Please design the top of the rotor for a drone's outrunner motor. It joins shaft, magnet ring and propeller, and turns at 30,000 rpm. Heights are from the motor's mounting face.

- Shaft: a 5.53 mm ground seat from 15.6 up to about 19, for a press fit. Below it is a 7 mm collar, on which your part stands and which takes the nut's clamping force.
- Steel ring: 26.8 mm outside, 24.4 mm bore, top edge at 15.0; glued to your part.
- Fourteen magnets inside that ring, each 21 degrees of arc, with top ends at 13.9. Your part must space them evenly.
- Stator: 22 mm diameter, coil tops at 15.2.
- Propeller: a plastic hub clamped down on you at height 20 by an M5 nut. It must not slip at 0.17 N m.

The propeller pulls up with 14.6 N, which the nut passes to the shaft. The coils run hot and need air. Dust and grass get in. Number needed: 2,000 a year.

At 30,000 rpm the ring's seat and the shaft's bore must run true to each other, so both are turned in one chucking. Aluminium 6061-T6 is light and strong enough: the thrust goes into the shaft, and the torque puts only 170 / 9.2 / 5 = 3.7 N on each of five spokes, at 9.2 mm radius.

The bore is 5.515 mm, a 0.015 mm press on the shaft. It stresses the aluminium round the bore to about 195 MPa, and 6061-T6 yields at 276 MPa. A 5.5 mm bore would be too tight: its 0.03 mm press would take the stress to about 390 MPa. A spigot of 24.38 mm centres the ring and keeps a 0.84 mm wall outside the 22.7 mm inner bore. Its lowest 1.5 mm is notched fourteen times at 21.2 degrees. The teeth left between the notches space the magnets, so no jig is needed. The ceiling at 15.6 clears the coils by 0.4 mm.

Five windows let air reach the coils. They end above the spigot, which keeps its full wall, and the spokes between them are bevelled at 30 degrees. The propeller's seat is turned to 9.6 mm, and the bevels cut it back to 4.2 mm from the axis on five sides. It has 24 radial grooves, 0.5 mm deep. Their edges bite into the plastic hub and carry the torque.

The part in CadQuery (millimetres):

```python
"""Motor bell."""

import math
import cadquery as cq

BELL_D, FLUX_Z, FLUX_H = 26.8, 5.2, 9.8
FLUX_WALL = 1.2  # carries the magnets' flux under the steel's knee
FLUX_BORE, BELL_Z = BELL_D - 2 * FLUX_WALL, FLUX_Z + FLUX_H
POLES = 14
MAGNET_ARC = 21
SPIGOT_L, SPIGOT_PLAY, BELL_BORE, BELL_CEILING = 1.1, 0.02, 22.7, 15.6
COMB_L, COMB_PLAY = 1.5, 0.2  # teeth on the spigot space the magnets; play in degrees
BELL_RIM, BELL_EDGE, BELL_CROWN, SEAT_D, SEAT_Z = 17.2, 0.5, 19.2, 9.6, 20
WINDOWS, WINDOW_ARC, WINDOW_IN, WINDOW_OUT, WINDOW_R, SILL_Z, SPOKE_SLOPE = 5, 41, 6.8, 11.6, 1.1, 16.2, 30
WINDOW_FLOOR = BELL_CEILING - 0.3  # the windows end above the spigot, which keeps its full wall
SEAT_TEETH, SEAT_TOOTH_H = 24, 0.5  # face knurl that bites into the propeller's hub
SCALLOP_OUT = 15  # each window's bevelled mouth runs out past the rim
HUB_BORE = 5.515  # a 0.015 press on the shaft's 5.53 seat; twice that would make the aluminium yield
LEAD_IN = 0.3


def polar(radius, degrees):
    return radius * math.cos(math.radians(degrees)), radius * math.sin(math.radians(degrees))


def turned(profile):
    """A body of revolution about z from (radius, z) corners."""
    return cq.Workplane("XZ").polyline(profile).close().revolve(360, (0, 0, 0), (0, 1, 0))


def bell_window(outer, z):
    """The outline at height z of a sector along +x between two spokes."""
    sector = (
        cq.Workplane("XY", origin=(0, 0, z))
        .moveTo(*polar(WINDOW_IN, -WINDOW_ARC / 2))
        .lineTo(*polar(outer, -WINDOW_ARC / 2))
        .threePointArc((outer, 0), polar(outer, WINDOW_ARC / 2))
        .lineTo(*polar(WINDOW_IN, WINDOW_ARC / 2))
        .close()
    )
    face = cq.Face.makeFromWires(sector.val())
    return face.fillet2D(WINDOW_R, face.Vertices()).outerWire()


def around(tool, count, start=0):
    """Copies of a solid turned about z."""
    return cq.Workplane("XY").polarArray(0, start, 360, count).eachpoint(lambda loc: tool.moved(loc))


BELL_OUTSIDE = [(SEAT_D / 2, SEAT_Z), (SEAT_D / 2, BELL_CROWN), (BELL_D / 2 - BELL_EDGE, BELL_RIM), (BELL_D / 2, BELL_RIM - BELL_EDGE), (BELL_D / 2, BELL_Z)]

spigot, low, c = (FLUX_BORE - SPIGOT_PLAY) / 2, BELL_Z - SPIGOT_L - COMB_L, LEAD_IN
bell = turned([(HUB_BORE / 2, SEAT_Z), *BELL_OUTSIDE, (spigot, BELL_Z), (spigot, low + c), (spigot - c, low), (BELL_BORE / 2, low),
               (BELL_BORE / 2, BELL_CEILING), (HUB_BORE / 2, BELL_CEILING)])

# a notch for each magnet
notch = (
    cq.Workplane("XY", origin=(0, 0, low))
    .polyline([(0, 0), polar(BELL_D, -(MAGNET_ARC + COMB_PLAY) / 2), polar(BELL_D, (MAGNET_ARC + COMB_PLAY) / 2)])
    .close()
    .extrude(COMB_L)
)
bell = bell.cut(around(notch.val(), POLES, MAGNET_ARC / 2))

window = cq.Solid.extrudeLinear(bell_window(WINDOW_OUT, WINDOW_FLOOR), [], cq.Vector(0, 0, SEAT_Z - WINDOW_FLOOR))
bell = bell.cut(around(window, WINDOWS))

# opens each window through the rim and bevels the spokes
rise = SEAT_Z - SILL_Z
sill = bell_window(SCALLOP_OUT, SILL_Z)
mouth = sill.offset2D(rise * math.tan(math.radians(SPOKE_SLOPE)), "intersection")[0].translate(cq.Vector(0, 0, rise))
scallop = cq.Workplane(obj=cq.Solid.makeLoft([sill, mouth]))
for k in range(WINDOWS):
    bell = bell.cut(scallop.rotate((0, 0, 0), (0, 0, 1), k * 360 / WINDOWS))

half = SEAT_TOOTH_H * math.tan(math.radians(SPOKE_SLOPE))
groove = (
    cq.Workplane("YZ", origin=(HUB_BORE / 2 - c, 0, 0))
    .polyline([(0, SEAT_Z - SEAT_TOOTH_H), (half, SEAT_Z), (-half, SEAT_Z)])
    .close()
    .extrude((SEAT_D - HUB_BORE) / 2 + 2 * c)
)
bell = bell.cut(around(groove.val(), SEAT_TEETH))

result = bell
```
